One leaf chain lifts the fork carriage of a forklift, and its end bolt needs a seat on the carriage.

- The bolt is M16 and upright. It is drawn upward, with a nut below the seat and a thin one above; both are 24 across flats.
- Its axis is 17 behind the rear face of the carriage's steel cross-plate, which is flat for at least 64 to either side. There, on one side, stands a lug for the tilt cylinder, 150 deep.
- Behind the bolt, the lift cylinder's collar comes within 21 of the axis as the carriage passes it.
- Worst pull: half of the cylinder's 57.4 kN at the lift relief.
- The chain's length is adjusted here with spanners.
- 300 a year.

A pull of 28.7 kN acts only 17 from the plate, so a short, solid block does the job without ribs. It is sawn from S355 flat bar, 80 wide and 25 thick, and welded to the cross-plate.

At the plate the moment is 28,700 × 17 = 0.49 kN m. Over a section of 80 by 25 that gives 59 MPa.

The nuts' corners come within 3 of the plate, so no fillet may run past them. A fillet with a throat of 7 goes round each end of the block instead: up its 25 of height, and 15 inward along the top and bottom edges. That keeps the middle 50 free for nuts and spanner. The fillets reach 10 past the block's ends. The tilt cylinder's lug would leave the torch only 24 at one of them, so the block is welded on before that lug. These welds have a section modulus of 6,700 mm³ and an area of 770 mm², so they see 73 MPa from the moment and 37 from the pull, together 82 MPa.

Backward the room is tight. The block ends 14 behind the bolt's axis, level with the corners of the nuts. They are seated fully, and the cylinder's collar still passes with 7 to spare. The hole is 17.5, so the bolt can settle in line with the chain. Room for a spanner is tight too, with the plate only 17 from the bolt's axis, so the adjustment has to be tried on the first mast.

The model, in CadQuery:

```python
"""Chain lug. It ends flush with the anchor's nuts, and passes the free lift cylinder's collar by 7."""

import cadquery as cq

FREE_U = 8
PITCH_R = 70
PLATE_U = 95
LUG_T = 25
LUG_NOSE = 14
CLEAR = {3: 3.4, 4: 4.5, 5: 5.5, 6: 6.6, 8: 9, 10: 11, 12: 13.5, 16: 17.5}

result = (
    cq.Workplane("XY")
    .moveTo(-LUG_NOSE, -40)
    .lineTo(PLATE_U - FREE_U - PITCH_R, -40)
    .lineTo(PLATE_U - FREE_U - PITCH_R, 40)
    .lineTo(-LUG_NOSE, 40)
    .close()
    .moveTo(0, 0)
    .circle(CLEAR[16] / 2)
    .extrude(LUG_T)
)
```
